The head of a classroom robot: it covers the distance sensor and carries the lifting arm and its servo. Datum: floor under mid-axle; x forward, y left, z up; mm.
- Base board top z 16.5: M3 screws from below at (53, ±26.9), 2.2 locating holes at (49.2, ±23.2).
- Sensor, already standing on the board: 45 wide, z 24 to 44, front face x 47; two 16 mm cans, 12 long, at y ±13, z 33.8.
- Servo: shaft at (33.5, 33.4) pointing left, flange face y 24. Body 12.2 wide, z 27.3 to 49.8; flange up to z 54.7; 2 mm screws at z 24.7 and 52.5. Its lead hangs inside below and plugs in at y −44.
- Arm: 10 high, swings −8° to 45° about the shaft axis. Its inner faces lie at y ±33.9 and, in front, 36.4 from the axis; the right side turns on an M3 shoulder screw seating at y −32.9. On the left side a 5 mm screw boss, 14 from the axis, stands in to y 31.2.
- Battery cover behind: to x 24.5, z 45.1.
- Servo stall: 0.16 N·m.
- Height limit z 70. 150 a year.

The sensor stays on the board, so the hood is lowered over it. Its front has two arches that are open below. I print it in PETG lying on its left side, so that the arched roof rises as a smooth upright wall. The left column stands 2.4 mm proud of the left wall, so that wall needs support under it; so does the right wall, which lies across the hollow.

The roof is 3 mm thick with a 36 mm outer radius. Its top at z 58.8 just clears the servo's flange, and it runs out in a short tail over the battery cover.

The left wall is 5.2 mm thick and forms the servo's seat. The upper flange screw is driven from inside, through a notch in the right wall. The lead hangs across the way to the lower one, so that screw comes from outside into a nut. A slot in the right wall lets the lead out.

On the right, a 9.6 mm boss ends 0.5 mm short of the arm. A flanged brass insert in it stops on a step and gives the shoulder screw a firm seat.

Round front columns, 9.4 mm across, wall in the M3 inserts. Two 1.9 mm pegs locate the hood.

CAD program (FreeCAD, mm):

```python
"""Hood."""

import FreeCAD as App
import Part
from FreeCAD import Vector
from math import asin, atan2, cos, degrees, radians, sin, sqrt

SIDES = (1, -1)  # left, right
M2_CLEAR = 2.2
PILOT = 1.6
INSERT_D = 4
INSERT_HOLE = 5.5
COLLAR_T = 0.5
COLLAR_SEAT_D = 5.8
SHOULDER_L = 5
LEAD_IN, PEG_D, PEG_L = 0.3, 1.9, 1.4  # chamfer at each mouth and end; pegs that stand in the main board
WHEEL_R = 21.5
AXLE_Z = WHEEL_R
MOTOR_H = 10
BOARD_TOP = AXLE_Z - MOTOR_H / 2
SERVO_L = 22.5
SERVO_W = 12.2
FLANGE_PITCH = 27.8
SERVO_PLAY = 0.35
SERVO_MID = (SERVO_L - SERVO_W) / 2
FLANGE_HOLES = [SERVO_MID + s * FLANGE_PITCH / 2 for s in SIDES]
LIFT_X, LIFT_Z = 33.5, 33.4
HOOD_HALF, HOOD_INNER, HOOD_FRONT, HOOD_WALL, HOOD_EDGE = 29.2, 24, 57.7, 2.5, 0.8
ROOF_TOP, ROOF_R, ROOF_T, CHEEK_DEPTH, TAIL_ANGLE, TAIL_R = 58.8, 36, 3, 7.6, 39, 2.5
COLUMN_X, COLUMN_Y, COLUMN_R, FOOT_H = 53, 26.9, 4.7, 6.5
COLUMN_BLEND, PIVOT_BOSS_D, PIVOT_BLEND, NOTCH_R = 1.5, 9.6, 2.5, 1.5
ARCH_Y, ARCH_Z, ARCH_R = 14, 36.4, 9.2
LEFT_WALL_X, LEFT_WALL_Z, SKIRT_Z = 28.5, 21.8, 18
RIGHT_WALL_X, RIGHT_SKIRT_Z, RIGHT_WALL_Y, RIGHT_WALL_STEP = 31, 21, 21.5, 44
SLOT_Z, SLOT_END, SLOT_W, ACCESS_D = 47.6, 47, 6.4, 5.4
HOOD_SCREWS = [(COLUMN_X, s * COLUMN_Y) for s in SIDES]
HOOD_PEGS, TOE_D = [(49.2, s * 23.2) for s in SIDES], 3.4
YOKE_HALF = 37.4
YOKE_T = 3.5
YOKE_H = 10
YOKE_PLAY, FORK_LEAD_IN = 0.5, 0.6
PIVOT_SEAT_Y = YOKE_HALF + YOKE_PLAY - SHOULDER_L
YOKE_BOTTOM = LIFT_Z - YOKE_H / 2
ABOVE = Vector(0, 0, 1)
BELOW = Vector(0, 0, -1)
LEFT = Vector(0, 1, 0)
RIGHT = Vector(0, -1, 0)


def polar(r, angle, at=(0, 0)):
    return at[0] + r * cos(radians(angle)), at[1] + r * sin(radians(angle))


def side_view(y):
    """Turns (x, z) into a point at y."""
    return lambda x, z: Vector(x, y, z)


def outline(view, start, *steps):
    """Face inside a closed path; a step is the end of a line, or the middle and the end of an arc."""
    edges, at = [], view(*start)
    for step in (*steps, start):
        end = view(*step[-2:])
        if len(step) == 4:
            edges.append(Part.Arc(at, view(*step[:2]), end).toShape())
        else:
            edges.append(Part.makeLine(at, end))
        at = end
    return Part.Face(Part.Wire(edges))


def block(xs, ys, zs):
    return Part.makeBox(abs(xs[1] - xs[0]), abs(ys[1] - ys[0]), abs(zs[1] - zs[0]), Vector(min(xs), min(ys), min(zs)))


def rods(spots, d, z0, z1):
    """Upright cylinders from z0 to z1."""
    return [Part.makeCylinder(d / 2, abs(z1 - z0), Vector(x, y, min(z0, z1))) for x, y in spots]


def bore(mouth, way, d, depth):
    """Hole with a lead-in, from mouth along way."""
    lead_in = Part.makeCone(d / 2 + LEAD_IN, d / 2, LEAD_IN, mouth, way)
    return Part.makeCylinder(d / 2, depth, mouth, way).fuse(lead_in)


def peg(root, way, d, length, point=LEAD_IN):
    """Peg with a chamfered end, from root along way."""
    end = Part.makeCone(d / 2, d / 2 - point, point, root + way * (length - point), way)
    return Part.makeCylinder(d / 2, length - point, root, way).fuse(end)


def collar_seat(face, way, sunk, depth):
    """The hole for a flanged insert; its flange stops on a step that lies sunk under the face."""
    seat = Part.makeCylinder(COLLAR_SEAT_D / 2, sunk, face, way)
    return seat.fuse(bore(face + way * sunk, way, INSERT_D, depth - sunk))


def blend_ring(root, way, d, r):
    """The hollow blend of radius r round the root of a boss."""
    middle = polar(r, 225, (d / 2 + r, r))
    profile = outline(lambda x, z: Vector(-x, 0, z), (0, 0), (d / 2 + r, 0), (*middle, d / 2, r), (0, r))
    ring = profile.revolve(Vector(0, 0, 0), Vector(0, 0, 1), 360)
    return ring.transformed(App.Placement(root, App.Rotation(Vector(0, 0, 1), way)).toMatrix())


centre = (LIFT_X, ROOF_TOP - ROOF_R)
cheek_r = ROOF_R - CHEEK_DEPTH
window = (LIFT_Z - SERVO_W / 2 - SERVO_PLAY, LIFT_Z - SERVO_W / 2 + SERVO_L + SERVO_PLAY)
window_x = LIFT_X + SERVO_W / 2 + SERVO_PLAY
cheek_end = (LIFT_X - sqrt(cheek_r ** 2 - (window[1] - centre[1]) ** 2), window[1])
upper_screw, lower_screw = (LIFT_Z + h for h in FLANGE_HOLES)

# room for sensor and servo; the right wall is thicker behind the sensor
room = Part.makeCylinder(ROOF_R - ROOF_T, 2 * HOOD_INNER, Vector(centre[0], HOOD_INNER, centre[1]), RIGHT)
room = room.common(block((0, HOOD_FRONT - HOOD_WALL), (-HOOD_HALF, HOOD_HALF), (0, ROOF_TOP)))
room = room.cut(block((0, RIGHT_WALL_STEP), (-HOOD_HALF, -RIGHT_WALL_Y), (0, ROOF_TOP)))

# the pivot boss's blend, as far as the wall reaches
root = blend_ring(Vector(LIFT_X, -HOOD_HALF, LIFT_Z), RIGHT, PIVOT_BOSS_D, PIVOT_BLEND)
root = root.common(block((RIGHT_WALL_X, COLUMN_X), (0, -YOKE_HALF), (YOKE_BOTTOM, ROOF_TOP)))

# plan: flat sides, which blend into a round column at each front corner
blend_y = HOOD_HALF + COLUMN_BLEND
blend_x = COLUMN_X - sqrt((COLUMN_R + COLUMN_BLEND) ** 2 - (blend_y - COLUMN_Y) ** 2)
lean = degrees(atan2(blend_y - COLUMN_Y, blend_x - COLUMN_X))
blend_mid = polar(COLUMN_BLEND, (lean - 270) / 2, (blend_x, blend_y))
blend_end = polar(COLUMN_R, lean, (COLUMN_X, COLUMN_Y))
column_mid = polar(COLUMN_R, lean / 2, (COLUMN_X, COLUMN_Y))
plan = outline(
    lambda x, y: Vector(x, y, BOARD_TOP),
    (0, HOOD_HALF),
    (blend_x, HOOD_HALF),
    (*blend_mid, *blend_end),
    (*column_mid, HOOD_FRONT, COLUMN_Y),
    (HOOD_FRONT, -COLUMN_Y),
    (column_mid[0], -column_mid[1], blend_end[0], -blend_end[1]),
    (blend_mid[0], -blend_mid[1], blend_x, -HOOD_HALF),
    (0, -HOOD_HALF),
)
hood = plan.extrude(ABOVE * ROOF_TOP)

# side view: the arched roof runs out in a tail over the rear cover; its edge is rounded all the way
tail_a = 90 + TAIL_ANGLE
outer_r, inner_r = ROOF_R - TAIL_R, cheek_r + TAIL_R
outer_a, inner_a = (tail_a - degrees(asin(TAIL_R / r)) for r in (outer_r, inner_r))
side = outline(
    side_view(2 * HOOD_HALF),
    (LIFT_X + ROOF_R, BOARD_TOP),
    (LIFT_X + ROOF_R, centre[1]),
    (LIFT_X, ROOF_TOP, *polar(ROOF_R, outer_a, centre)),
    (*polar(TAIL_R, (outer_a + tail_a + 90) / 2, polar(outer_r, outer_a, centre)),
     *polar(sqrt(outer_r ** 2 - TAIL_R ** 2), tail_a, centre)),
    polar(sqrt(inner_r ** 2 - TAIL_R ** 2), tail_a, centre),
    (*polar(TAIL_R, (tail_a + 90 + inner_a + 180) / 2, polar(inner_r, inner_a, centre)),
     *polar(cheek_r, inner_a, centre)),
    (*polar(cheek_r, 90 + TAIL_ANGLE / 2, centre), *cheek_end),
    (cheek_end[0], BOARD_TOP),
)
hood = hood.common(side.extrude(RIGHT * (4 * HOOD_HALF))).removeSplitter()
rim = [e for e in hood.Edges if e.CenterOfMass.z > ARCH_Z and (e.CenterOfMass.x > COLUMN_X or abs(e.CenterOfMass.y) > COLUMN_Y)]
hood = hood.makeFillet(HOOD_EDGE, rim)
hood = hood.cut(room).removeSplitter()

# arches for the two cans, open below
arches = outline(
    lambda y, z: Vector(COLUMN_X, y, z),
    (-ARCH_Y - ARCH_R, 0),
    (ARCH_Y + ARCH_R, 0),
    (ARCH_Y + ARCH_R, ARCH_Z),
    (ARCH_Y, ARCH_Z + ARCH_R, ARCH_Y - ARCH_R, ARCH_Z),
    (ARCH_R - ARCH_Y, ARCH_Z),
    (-ARCH_Y, ARCH_Z + ARCH_R, -ARCH_Y - ARCH_R, ARCH_Z),
)
hood = hood.cut(arches.extrude(Vector(2 * COLUMN_R, 0, 0))).removeSplitter()

# left wall: window for the lift servo, with a lead-in on the inside, and the sloping skirt
left = outline(
    side_view(COLUMN_Y + COLUMN_R),
    (cheek_end[0], BOARD_TOP),
    (COLUMN_X - COLUMN_R, BOARD_TOP),
    (COLUMN_X - COLUMN_R, SKIRT_Z),
    (LEFT_WALL_X, LEFT_WALL_Z),
    (LEFT_WALL_X, window[0]),
    (window_x, window[0]),
    (window_x, window[1]),
    cheek_end,
)
hood = hood.cut(left.extrude(RIGHT * (COLUMN_Y + COLUMN_R - HOOD_INNER))).removeSplitter()
rims = []
for grow, y in ((LEAD_IN, HOOD_INNER), (0, HOOD_INNER + LEAD_IN)):
    x0, x1 = window_x + 2 * LEAD_IN - 2 * SERVO_W - grow, window_x + grow
    z0, z1 = window[0] - grow, window[1] + grow
    rims.append(Part.makePolygon([Vector(x0, y, z0), Vector(x1, y, z0), Vector(x1, y, z1), Vector(x0, y, z1), Vector(x0, y, z0)]))
hood = hood.cut(Part.makeLoft(rims, True, True)).removeSplitter()
# the upper flange screw is driven from inside; the lower one from outside into a nut, since the servo's lead hangs across the way inside
hood = hood.cut(bore(Vector(LIFT_X, HOOD_INNER, upper_screw), LEFT, PILOT, HOOD_HALF - HOOD_INNER))
hood = hood.cut(bore(Vector(LIFT_X, HOOD_HALF, lower_screw), RIGHT, M2_CLEAR, HOOD_HALF - HOOD_INNER))

# right wall: slot for the servo lead, and a notch through which the driver reaches the upper flange screw
slot_x = SLOT_END - SLOT_W / 2
slot_top = SLOT_Z + SLOT_W / 2
notch = (LIFT_X - ACCESS_D / 2, LIFT_X + ACCESS_D / 2)
cheek_start, cheek_mid = ((x, centre[1] + sqrt(cheek_r ** 2 - (x - LIFT_X) ** 2)) for x in (notch[0], LEFT_WALL_X))
right = outline(
    side_view(-RIGHT_WALL_Y),
    (cheek_end[0], BOARD_TOP),
    (COLUMN_X - COLUMN_R, BOARD_TOP),
    (COLUMN_X - COLUMN_R, RIGHT_SKIRT_Z),
    (LIFT_X + YOKE_H / 2, YOKE_BOTTOM),
    (RIGHT_WALL_X, YOKE_BOTTOM),
    (RIGHT_WALL_X, SLOT_Z - SLOT_W / 2),
    (slot_x, SLOT_Z - SLOT_W / 2),
    (SLOT_END, SLOT_Z, slot_x, slot_top),
    (notch[1] + NOTCH_R, slot_top),
    (*polar(NOTCH_R, 225, (notch[1] + NOTCH_R, slot_top + NOTCH_R)), notch[1], slot_top + NOTCH_R),
    (notch[1], upper_screw),
    (LIFT_X, upper_screw + ACCESS_D / 2, notch[0], upper_screw),
    cheek_start,
    (*cheek_mid, *cheek_end),
)
hood = hood.cut(right.extrude(RIGHT * (COLUMN_Y + COLUMN_R - RIGHT_WALL_Y))).removeSplitter()

# pivot boss for the yoke's right arm
boss_face = YOKE_HALF - YOKE_T - YOKE_PLAY
boss = peg(Vector(LIFT_X, -RIGHT_WALL_Y, LIFT_Z), RIGHT, PIVOT_BOSS_D, boss_face - RIGHT_WALL_Y, FORK_LEAD_IN)
hood = hood.fuse(boss).removeSplitter()
hood = hood.fuse(root).removeSplitter()
hood = hood.cut(collar_seat(Vector(LIFT_X, -boss_face, LIFT_Z), LEFT, boss_face - PIVOT_SEAT_Y + COLLAR_T, boss_face - PIVOT_SEAT_Y + INSERT_HOLE))

# below the sensor the columns are full round, to wall the inserts in, and each has a toe with a peg
hood = hood.fuse(rods(HOOD_SCREWS, 2 * COLUMN_R, BOARD_TOP, BOARD_TOP + FOOT_H)).removeSplitter()
hood = hood.fuse(rods(HOOD_PEGS, TOE_D, BOARD_TOP, BOARD_TOP + FOOT_H)).removeSplitter()
hood = hood.fuse([peg(Vector(x, y, BOARD_TOP), BELOW, PEG_D, PEG_L) for x, y in HOOD_PEGS]).removeSplitter()
hood = hood.cut([bore(Vector(x, y, BOARD_TOP), ABOVE, INSERT_D, INSERT_HOLE) for x, y in HOOD_SCREWS]).removeSplitter()

result = hood
Part.show(result)
```
